Between a hollow reducer and the tubular shaft that it turns sits one coupling piece. The shaft cannot be screwed to the reducer directly: it has a 74 mm collar 191 mm further on, past which a driver must reach.

- Reducer output: face 76 mm across, recess 40 H7 × 2 mm, twelve M4 threads on a 57 mm circle.
- The reducer's fast input tube, 35 mm across, stands 1 mm proud of that face.
- Shaft flange: 88 mm across, 7 mm thick, twelve M4 clearance holes on an 80 mm circle, centring bore 42 mm.
- The two faces are 12 mm apart.
- A 27 mm cable sleeve runs through the middle.
- Torque: 137 N m peak, both ways. The shaft must run true with the reducer.

Yearly need: 400. It runs in a closed room with grease, in a fixed bore of 90 mm. The reducer's fixed case, also 90 mm across, ends 1 mm behind the output face.

The job is to centre two parts on each other and move the screws outward. A disc turned from C45 gives both spigots in true line.

It is 88 mm across and 12 mm thick. A 39.98 mm spigot, 1.8 mm long, enters the reducer's recess, and a 41.98 mm one, 4 mm long, enters the shaft. The 36 mm bore clears the spinning 35 mm tube by 0.5 mm all round.

Twelve M4 screws go into the reducer first. Their heads are sunk 5 mm deep, so the shaft flange lies flat over them. Twelve threads on the 80 mm circle then take the shaft. There a driver passes outside the 74 mm collar. These threads are turned 15 degrees from the sunk screws.

An M4 clamps with about 4 kN, so the inner ring holds 12 × 4,000 × 0.12 × 0.0285 = 164 N m by friction, more than the 137 N m peak.

The part in build123d (millimetres):

```python
"""Roll hub. Its axis is y, and the origin is level with the robot arm's elbow: the reducer's output face lies at y = -23, the shaft's flange at y = -11."""

import math
from functools import cache
from typing import NamedTuple
from build123d import *

OFFSET = 145  # elbow to roll axis
GROUND = Location()
LEAD = 0.5  # lead-in on bores and spigots
G_EIGHTH = 9.728  # pipe thread G1/8
PITCH = {3: 0.5, 4: 0.7, 5: 0.8, 6: 1, 8: 1.25, 10: 1.5, 12: 1.75, 16: 2, 20: 1.5, 25: 1.5, G_EIGHTH: 0.907}
CLEAR = {3: 3.4, 4: 4.5, 5: 5.5, 6: 6.6, 8: 9, 10: 11, 12: 13.5, 16: 17.5}
CAP_HEAD = {3: (5.5, 2.5), 4: (7, 3), 5: (8.5, 4), 6: (10, 5), 8: (13, 6), 10: (16, 8), 12: (18, 10), 16: (24, 14)}  # ISO 4762: head, key
POINT = 140


def on_y(y, x=0, z=0, way=1):
    return Plane((x, y, z), x_dir=(-way, 0, 0), z_dir=(0, way, 0))


def polar(r, angle):
    return r * math.cos(math.radians(angle)), r * math.sin(math.radians(angle))


def ring(d, n, start=0):
    return [polar(d / 2, start + 360 * k / n) for k in range(n)]


class Bolts(NamedTuple):
    """A set of screws. face is the tapped piece's face and looks at the heads; grip is what they clamp."""

    face: Plane
    spots: list
    m: int
    length: float
    grip: float
    through: float = 0  # wall, where the thread runs right through
    button: bool = False

    @property
    def thread(self):
        return self.through or math.ceil(self.length - self.grip + 1.5 * PITCH[self.m])

    @property
    def drilled(self):
        return self.through or self.thread + math.ceil(1.6 * PITCH[self.m])

    @property
    def heads(self):
        return self.face.offset(self.grip)

    def places(self, frame=GROUND):
        return [frame * self.heads.location * Pos(*spot) for spot in self.spots]


STRAIN_WAVE_HOLLOW_OD = 115  # flange diameter
STRAIN_WAVE_HOLLOW_FT = 9  # flange thickness
STRAIN_WAVE_HOLLOW_PCD = 102  # flange bolt circle
STRAIN_WAVE_HOLLOW_N = 12  # flange screws
STRAIN_WAVE_HOLLOW_BODY = 90  # body diameter below and above the flange, ordered h7 on both sides
STRAIN_WAVE_HOLLOW_DEPTH = 27.5  # body below the seat
STRAIN_WAVE_HOLLOW_OUTZ = 21  # output face above the seat
STRAIN_WAVE_HOLLOW_SHAFT = 35  # shaft diameter at the output
STRAIN_WAVE_HOLLOW_OUTD = 76  # output face diameter
STRAIN_WAVE_HOLLOW_RECESS = 40  # recess in the output face, ordered H7
STRAIN_WAVE_HOLLOW_RECESS_DEPTH = 2
STRAIN_WAVE_HOLLOW_OPCD = 57  # output bolt circle
STRAIN_WAVE_HOLLOW_ON = 12  # output threads
STRAIN_WAVE_HOLLOW_OM = 4  # output thread


class Reducer(NamedTuple):
    """Reducer: the case's flange seats on z = 0, its body goes back into the housing, the output looks along +z."""

    flange_d: float
    flange_t: float
    body: float
    back: float
    out: float
    output_d: float
    hub: float
    case_ring: tuple  # circle, screws, thread, first angle
    output_ring: tuple


ROLL_GEAR = Reducer(STRAIN_WAVE_HOLLOW_OD, STRAIN_WAVE_HOLLOW_FT, STRAIN_WAVE_HOLLOW_BODY, STRAIN_WAVE_HOLLOW_DEPTH, STRAIN_WAVE_HOLLOW_OUTZ, STRAIN_WAVE_HOLLOW_OUTD, STRAIN_WAVE_HOLLOW_SHAFT,
                    (STRAIN_WAVE_HOLLOW_PCD, STRAIN_WAVE_HOLLOW_N, 4, 0), (STRAIN_WAVE_HOLLOW_OPCD, STRAIN_WAVE_HOLLOW_ON, STRAIN_WAVE_HOLLOW_OM, 0))


def spots(bolt_ring):
    return ring(bolt_ring[0], bolt_ring[1], bolt_ring[3])


ROLL_SEAT_Y = -35
ROLL_SEAT = on_y(ROLL_SEAT_Y - ROLL_GEAR.flange_t, 0, OFFSET)
ROLL_HUB_D, ROLL_HUB_T, ROLL_HUB_BORE, ROLL_HUB_PILOT = 88, 12, 36, 4  # centres the shaft on the reducer, and brings its screws out to where a driver passes
ROLL_HUB_Y = ROLL_SEAT.origin.Y + ROLL_GEAR.out
SHAFT_Y0 = ROLL_HUB_Y + ROLL_HUB_T
SHAFT_FLANGE_T = 7
LINER_SEAT = 42
ROLL_OUT_BOLTS = Bolts(on_y(ROLL_HUB_Y), spots(ROLL_GEAR.output_ring), 4, 12, 7)
SHAFT_BOLTS = Bolts(on_y(SHAFT_Y0), ring(80, 12, 15), 4, 16, SHAFT_FLANGE_T, ROLL_HUB_T)


def corners(points):
    """Each corner (x, y) or (x, y, radius) as its arc's start, middle and end; a sharp corner as its point."""
    out = []
    for before, at, after in zip([points[-1], *points], points, [*points[1:], points[0]]):
        p = Vector(*at[:2])
        if len(at) < 3:
            out.append([p])
            continue
        a, b = (Vector(*before[:2]) - p).normalized(), (Vector(*after[:2]) - p).normalized()
        half = math.radians(a.get_angle(b)) / 2
        leg = at[2] / math.tan(half)
        out.append([p + a * leg, p + (a + b).normalized() * (at[2] / math.sin(half) - at[2]), p + b * leg])
    return out


def outline(points):
    """A face in the XY plane from its corners."""
    if sum(p[0] * q[1] - q[0] * p[1] for p, q in zip(points, [*points[1:], points[0]])) < 0:
        points = points[::-1]
    bends, edges = corners(points), []
    for bend, following in zip(bends, [*bends[1:], bends[0]]):
        if len(bend) == 3:
            edges.append(Edge.make_three_point_arc(*bend))
        if (following[0] - bend[-1]).length > 1e-6:
            edges.append(Edge.make_line(bend[-1], following[0]))
    return Face(Wire(edges))


def turned(profile, plane=Plane.XY, mode=Mode.ADD):
    """Revolves the corners (radius, height) about the plane's normal."""
    return revolve(Plane(plane.origin, plane.x_dir, -plane.y_dir) * outline(profile), Axis(plane.origin, plane.z_dir), mode=mode)


def pattern_cut(profile, places):
    with BuildPart(mode=Mode.PRIVATE) as tool:
        turned(profile)
    add([place * tool.part for place in places], mode=Mode.SUBTRACT)


def tapped(bolts, frames=(GROUND,)):
    r, core = bolts.m / 2, (bolts.m - PITCH[bolts.m]) / 2
    floor = [(0, -bolts.thread)] if bolts.through else [(0, -bolts.drilled - core / math.tan(math.radians(POINT / 2))), (core, -bolts.drilled), (core, -bolts.thread)]
    pattern_cut([*floor, (r, -bolts.thread), (r, 0), (0, 0)], [f * bolts.face.location * Pos(*s) for f in frames for s in bolts.spots])


def cleared(bolts, frames=(GROUND,), sunk=0, counterbore=0):
    """Clearance holes in what the screws clamp, counterbored for sunk mm above their heads' seats."""
    r, wide = CLEAR[bolts.m] / 2, (counterbore or CAP_HEAD[bolts.m][0] + 1) / 2
    top = [(wide, bolts.grip), (wide, bolts.grip + sunk), (0, bolts.grip + sunk)] if sunk else [(0, bolts.grip)]
    pattern_cut([(0, 0), (r, 0), (r, bolts.grip), *top], [f * bolts.face.location * Pos(*s) for f in frames for s in bolts.spots])


def roll_hub_profile():
    """Its reducer side and its shaft side, each from the bore outward."""
    rear, front = STRAIN_WAVE_HOLLOW_RECESS / 2 - 0.01, LINER_SEAT / 2 - 0.01
    y0, y1 = ROLL_HUB_Y - STRAIN_WAVE_HOLLOW_RECESS_DEPTH + 0.2, SHAFT_Y0 + ROLL_HUB_PILOT
    return ([(ROLL_HUB_BORE / 2, y0), (rear - 0.3, y0), (rear, y0 + 0.3), (rear, ROLL_HUB_Y), (ROLL_HUB_D / 2, ROLL_HUB_Y)],
            [(ROLL_HUB_BORE / 2, y1), (front - LEAD, y1), (front, y1 - LEAD), (front, SHAFT_Y0), (ROLL_HUB_D / 2, SHAFT_Y0)])


@cache
def make_roll_hub():
    rear, front = roll_hub_profile()
    with BuildPart() as hub:
        turned(rear + front[::-1], on_y(0))
        cleared(ROLL_OUT_BOLTS, sunk=ROLL_HUB_T)
        tapped(SHAFT_BOLTS)
    return hub.part


result = make_roll_hub()
```
